The cross beam of a benchtop robot's bridge guides and drives a travelling head. 400 a year.

Datum: the motor's mounting face, at the beam's middle; the motor lies behind.
- Uprights 490 apart. Each has M4 clearance holes at heights ±32.5, 14.5 ahead and 50 behind, and 5.1 mm dowel holes at ±33.5, 11 behind
- Two 12 mm rails, 444 long, centred at x = 7, heights ±22, seats 28 ahead, M3 at 25 pitch; they must lie straight. An M5 end stop sits 11 beyond each end
- NEMA 23 motor at x 212, 56 long; 26 mm pulley opening
- Belt idler at x -226, its axle's tip 3.5 ahead; its plate's M4 screws 18 and 33 inward; home sensor at x -168, its M3 screws 7 and 14 inward
- Cable chain on top: 14 mm hole at x -221, 35 behind; M3 at x -204, -218, 19 behind
- Head's carriage: 73 high from 39 ahead, wider from 54; rear cover 62 behind
- Worst load: 125 N, 153 ahead

Rails, belt and motor all run along one line, so the beam is one extrusion in aluminium 6063-T6, 80 mm high and 115 mm deep. A 6 mm web carries the drive. The belt runs in a trough ahead of it; the motor sits behind, between 3 mm walls 74 mm apart.

Bending is small. Counting only the top and bottom walls, 125 N at mid-span gives 125 x 490³ / (48 x 69,000 x 1.02 million) = 0.004 mm. Twist matters more, because the tool hangs ahead and the section is open at front and rear. The shelves under the rails are therefore closed boxes.

Extruded faces are not straight enough for rails. Each seat stands 1 mm proud and has a shoulder beside it; both are milled, and the rail is pushed against the shoulder.

Thickened ports in the walls take the M4 end screws, 18 deep. Solid bosses take the dowels, which set the beam's position between the uprights.

The part in build123d (millimetres):

```python
"""Beam, drawn lying on its back. From the brief's datum, x runs along it, y is height and z points ahead."""

import math
from collections import namedtuple
from build123d import *

Thread = namedtuple("Thread", "d pitch core clear sink", defaults=(None, None))
M3, M4, M5 = Thread(3, 0.5, 2.5, 3.4, 6), Thread(4, 0.7, 3.3, 4.5, 7.5), Thread(5, 0.8, 4.2, 5.5, 9.5)


def mirrored(points):
    """The points and their twins across the second axis."""
    return [(side * a, b) for side in (-1, 1) for a, b in points]


def grid(firsts, seconds):
    return [(a, b) for a in firsts for b in seconds]


def square(side, x=0, y=0):
    return grid((x - side / 2, x + side / 2), (y - side / 2, y + side / 2))


BASE_HALF = 245
DOWEL_D = 5
DOWEL_IN = 7
PRESS = 0.02
DOWEL_TIGHT = DOWEL_D - PRESS
WEB, WALL, TROUGH = 6, 3, 16
BLOCK_TOP = 41
MODULE_H = 53
TRAVEL_SPARE = 2
BUFFER_L = 10
END_STOP_SCREW = 11
DATUM_W, DATUM_H = 2.5, 2  # the shoulders that rails and blocks lie against
MOTOR_BOLTS = 47.14
MOTOR_PILOT = 38.1
PULLEY_HOLE = 26
TENSION_SCREWS = (18, 33)
CLAMP_L = 26
SENSOR_AHEAD, SENSOR_Y, SENSOR_SCREWS = 12, -0.5, (7, 14)  # it stands 2 clear of the belt's teeth
Guide = namedtuple("Guide", "name width height pitch block_w block_l total gap holes hole_depth")
MGN12 = Guide("MGN12C", 12, 8, 25, 27, 35, 13, 3, grid((-7.5, 7.5), (-10, 10)), 3.5)
HEAD_X = -131
BEAM_FRONT, BEAM_Z, BEAM_HALF, BRIDGE_BACK = 430, 387, 40, 545
Module = namedtuple("Module", "name frame body carrier travel guide rails blocks carriage clamp line motor idler home")
X_AXIS = Module("X", Plane((0, BEAM_FRONT + MODULE_H, BEAM_Z), (1, 0, 0), (0, -1, 0)).location, "base", "head", (-12, 288),
               MGN12, (-22, 22), 42.5, carriage=HEAD_X, clamp=0, line=0, motor=212, idler=-226, home=-1)


def land(axis):
    return BLOCK_TOP - axis.guide.total


def rail_ends(axis):
    reach = axis.blocks + axis.guide.block_l / 2 + TRAVEL_SPARE + BUFFER_L
    return axis.carriage + axis.travel[0] - reach, axis.carriage + axis.travel[1] + reach


def rail_holes(axis):
    """Along the rail, from its middle."""
    start, end = rail_ends(axis)
    count = int((end - start - 12) // axis.guide.pitch) + 1
    return [(k - (count - 1) / 2) * axis.guide.pitch for k in range(count)]


def rail_screws(axis):
    return grid([sum(rail_ends(axis)) / 2 + x for x in rail_holes(axis)], axis.rails)


def end_stops(axis):
    """One at each end of each rail; its x points away from the rail."""
    return [Pos(x, y, land(axis)) * Rot(0, 0, turn) for x, turn in zip(rail_ends(axis), (180, 0)) for y in axis.rails]


def end_stop_screws(axis):
    return [tuple((stop * Pos(END_STOP_SCREW, 0)).position)[:2] for stop in end_stops(axis)]


def tension_screws(axis):
    return [(axis.idler + x, axis.line) for x in TENSION_SCREWS]


def sensor_point(axis, back=0):
    """The fork of the home sensor, or a point of its foot, which lies toward the carriage."""
    reach = axis.travel[axis.home > 0] + axis.home * (CLAMP_L / 2 + SENSOR_AHEAD - back)
    return axis.carriage + axis.clamp + reach, axis.line + SENSOR_Y


BEAM_REAR = BEAM_FRONT + MODULE_H - BRIDGE_BACK
BEAM_PORTS, BEAM_DOWELS = grid((-32.5, 32.5), (14.5, -50)), mirrored([(33.5, -11)])
CHAIN_BUSH_D = 14
CHAIN_Y = 518
CHAIN_START = -184
CHAIN_FEET = [(-20, -16), (-34, -16)]  # from the end's pin
CHAIN_ENTRY = -37  # where the cables turn, from the end's pin
DOWN = (Align.CENTER, Align.CENTER, Align.MAX)
CUT = Mode.SUBTRACT


def spots(way, level, points=((0, 0),)):
    """Places on the face that looks along way ("+z", "-x") at that level; points give the other two coordinates."""
    k = "xyz".index(way[1])
    normal = [int(way[0] + "1") * (i == k) for i in range(3)]
    across = (0, 1, 0) if k == 0 else (1, 0, 0)
    return [Plane((*p[:k], level, *p[k:]), across, normal).location for p in points]


def drill(places, d, depth, point=False):
    with Locations(*places):
        Cylinder(d / 2, depth, align=DOWN, mode=CUT)
        if point:
            with Locations((0, 0, -depth)):
                Cone(0, d / 2, 0.3 * d, align=DOWN, mode=CUT)


def tap(places, thread, depth, blind=True):
    drill(places, thread.d, depth)
    if blind:
        drill(places, thread.core, depth + 3 * thread.pitch, point=True)


def field(x0, x1, y0, y1, mode=Mode.ADD):
    with Locations(((x0 + x1) / 2, (y0 + y1) / 2)):
        Rectangle(abs(x1 - x0), abs(y1 - y0), mode=mode)


def rail_land(axis, inner, outer):
    """In a section: the hollow shelf from inner to outer, the raised seat of its rail, and the shoulder that the rail is pushed against."""
    top = land(axis)
    field(inner, outer, WEB, top - 1)
    field(inner + math.copysign(WALL, outer - inner), outer - math.copysign(WALL, outer - inner), WEB, top - 6, CUT)
    rail = min(axis.rails, key=lambda y: abs(y - (inner + outer) / 2))
    field(rail - axis.guide.width / 2, rail + axis.guide.width / 2, top - 1, top)
    field(rail + axis.guide.width / 2, rail + axis.guide.width / 2 + DATUM_W, top - 1, top + DATUM_H)


def drive_holes(axis):
    """In a module's profile: what its rails, motor, idler and sensor need."""
    tap(spots("+z", land(axis), rail_screws(axis)), M3, 6, blind=False)
    tap(spots("+z", land(axis), end_stop_screws(axis)), M5, 6, blind=False)
    tap(spots("+z", WEB, tension_screws(axis)), M4, WEB, blind=False)
    drill(spots("+z", WEB, [(axis.idler, axis.line)]), 11, 3.5)  # room for the axle's tip
    tap(spots("+z", WEB, [sensor_point(axis, x) for x in SENSOR_SCREWS]), M3, WEB, blind=False)
    drill(spots("+z", WEB, [sensor_point(axis)]), 5.5, WEB)
    tap(spots("-z", 0, square(MOTOR_BOLTS, axis.motor, axis.line)), M4, WEB, blind=False)
    drill(spots("-z", 0, [(axis.motor, axis.line)]), PULLEY_HOLE, WEB)
    drill(spots("-z", 0, [(axis.motor, axis.line)]), MOTOR_PILOT + 0.1, 2)  # NEMA 23 pilot


chain = (CHAIN_START, BEAM_FRONT + MODULE_H - CHAIN_Y)
with BuildPart() as part:
    with BuildSketch(Plane.YZ) as section:
        field(0, BEAM_HALF, 0, WEB)
        rail_land(X_AXIS, TROUGH, BEAM_HALF)
        field(BEAM_HALF - WALL, BEAM_HALF, BEAM_REAR, MODULE_H)
        for y, z in BEAM_PORTS[2:]:
            field(y, BEAM_HALF, z - 3.8, z + 3.8)
        with Locations(*BEAM_PORTS[2:]):
            Circle(3.8)
            Circle(M4.core / 2, mode=CUT)
        for y, z in BEAM_DOWELS[1:]:
            field(y, BEAM_HALF, z - 4.5, z + 4.5)
        with Locations(*BEAM_DOWELS[1:]):
            Circle(4.5)
        mirror(about=Plane.YZ)
    extrude(amount=BASE_HALF, both=True)
    drive_holes(X_AXIS)
    for way, x in (("-x", -BASE_HALF), ("+x", BASE_HALF)):
        tap(spots(way, x, BEAM_PORTS), M4, 18, blind=False)
        drill(spots(way, x, BEAM_DOWELS), DOWEL_TIGHT, DOWEL_IN + 1.5, point=True)
    drill(spots("+y", BEAM_HALF, [(chain[0] + CHAIN_ENTRY, chain[1])]), CHAIN_BUSH_D, WALL)
    tap(spots("+y", BEAM_HALF, [(chain[0] + x, chain[1] - y) for x, y in CHAIN_FEET]), M3, WALL, blind=False)

result = part.part
```
